An alternator stands on a mower's deck and swings about an M10 bolt to tension its belt. The bolt passes through a boss on the alternator, 26 mm across and 60 high, and through the deck below. Its upper end needs holding; that is your part.

Put the datum on the bolt's axis at deck level. Two M6 nuts are fixed in the deck 77 mm forward, 22 apart, centred on the axis. The alternator's body is 114 mm across at the top of the boss, with its axis 82 mm to one side, and swings up to 10 degrees forward and 13 back. A cover's front wall stands 88 mm forward, and a sheet crosses 78 mm above the deck, which the bolt's 6.4 mm head must also clear.

Belt pull and shaking put up to 200 N on the upper end, forward or back. Engine vibration never stops. We build 400 a year.

The bolt's top has to be tied to nuts 77 mm away and 60 mm lower, so a cranked strap is the simplest shape: over the boss, down, and forward to a foot. It is laser cut from 6.35 mm S235 and folded twice, with no welding.

The strap is 40 mm wide. With the alternator swung fully to one side, that still leaves about 3 mm to its body. The weakest section is the foot at its two 6.6 mm holes, where 26.8 mm of width remains. There 200 N on a 60 mm lever gives 12,000 / 180 = 67 MPa. The load reverses for as long as the engine runs, and at the edge of a hole S235 endures only about 85 MPa of that. Plate of 4.76 mm would bear 12,000 / 101 = 119 MPa: only half the yield strength, but some 40% over what it endures, and it could crack in service.

The riser stands 53 mm forward, well clear of the boss, and the foot ends at 87, just inside the cover. The top lies 66 mm above the deck and the bolt's head reaches 73, so it stays under the sheet at 78. Strap, boss, 3 mm of deck and a 10 mm nut take 79.4 mm of the bolt. An 80 would barely fill the nut, so whoever chooses the bolt is asked for an M10 x 90. The pivot hole is 11 mm, and the corners at both ends are rounded to 6.

CAD program (build123d, mm):

```python
"""Pivot bracket."""

from build123d import *

SIDES = (-1, 1)
PLATE_T = 6.35  # the load on the foot's holes reverses without end
CLEAR = {3: 3.4, 4: 4.5, 5: 5.5, 6: 6.6, 8: 9, 10: 11}  # clearance holes, by thread
ALT_BOSS_H = 60
STAY_W, STAY_RISER, STAY_HOLE_Y, STAY_END, STAY_PITCH = 40, 53, 77, 87, 22  # about the boss
PIVOT_NOSE = -24


def folded(points, t):
    """Section of a folded sheet whose middle line runs through the points."""
    with BuildSketch() as section:
        with BuildLine():
            FilletPolyline(*points, radius=1.5 * t)
        trace(line_width=t)
    return section.sketch


def pierce(plane, points, d, depth=8):
    """Holes through a wall that lies near the plane."""
    with Locations(*[plane * Pos(*p) for p in points]):
        Cylinder(d / 2, 2 * depth, mode=Mode.SUBTRACT)


def stay(height, nose):
    """A cranked strap from the deck up over the alternator's boss, which stands on the origin."""
    t = PLATE_T
    with BuildPart() as strap:
        extrude(Plane.YZ * folded([(nose, height + t / 2), (STAY_RISER, height + t / 2), (STAY_RISER, t / 2), (STAY_END, t / 2)], t), amount=STAY_W / 2, both=True)
        ends = strap.edges().filter_by(Axis.Z).group_by(Axis.Y)
        fillet(ends[0] + ends[-1], 6)
        pierce(Plane.XY, [(s * STAY_PITCH / 2, STAY_HOLE_Y) for s in SIDES], CLEAR[6])
    return strap.part


with BuildPart() as bracket:
    add(stay(ALT_BOSS_H, PIVOT_NOSE))
    pierce(Plane.XY.offset(ALT_BOSS_H), [(0, 0)], CLEAR[10])

result = bracket.part
```
